A steel flange on the side of a robot's wrist has a 120 mm bore through its middle, 39 mm deep, made to the general tolerance of ±0.3 mm. Close it, so that foundry dust and wash water don't collect on the reducer face behind.

From the flange's outer face as datum: twenty M12 cap screws stand round the bore on a 152 mm circle, with heads 18 mm across and 12 mm high. The cap must leave those heads free for a socket key and stand no higher than they do, since the wrist works close to castings. It carries no load, but it has to stay put through fast swings and at temperatures from a cold workshop to 55 °C. It comes off only when the wrist is overhauled. 400 a year.

With no load and rare removal, a plug that is simply pressed in saves screws and threads. I turn it from aluminium bar in one piece: a spigot 8 mm deep and a rim 10 mm thick.

The spigot is 120.08 mm, so it is 0.08 mm larger than the bore. Aluminium grows more than the steel round it, about 0.05 mm over this diameter from 20 to 55 °C, so the grip tightens as the wrist warms. A 0.5 mm chamfer starts it straight.

The general tolerance can't secure this grip: at ±0.3 mm the bore may be 0.22 mm wider than the spigot, and the cap then falls out. So I hold the spigot to 120.08 to 120.10 mm, and ask the flange's designer to hold the bore to H7, 120.00 to 120.035 mm. The cap depends on that bore. Together the two leave at least 0.045 mm of grip at 20 °C, and about 0.016 mm at freezing point.

The rim is 130 mm across. It covers the edge of the bore by 5 mm and stays 2 mm clear of the screw heads, whose inner edges lie at 134 mm. At 10 mm it also sits 2 mm below their tops, so a knock meets the steel heads first. It is painted.

The cap can't be pulled off while the flange is in place, and needn't be. At an overhaul the flange is unscrewed with the cap still in it, since the screw heads are free. Its bore is then open from behind, and a workshop press pushes the cap out: a grip of 0.08 mm takes some 13 kN, and the tightest, 0.10 mm, some 17 kN.

The model, in CadQuery:

```python
"""Cheek cap."""

import cadquery as cq

LEAD_IN = 0.5
CAP_D = 130
SPIGOT_D = 120.08  # spigot held to 120.08 to 120.10, for a bore of 120 H7

result = (
    cq.Workplane("XY")
    .circle(CAP_D / 2)
    .extrude(10)
    .faces("<Z")
    .workplane()
    .circle(SPIGOT_D / 2)
    .extrude(8)
    .faces("<Z or >Z")
    .edges()
    .chamfer(LEAD_IN)
)
```
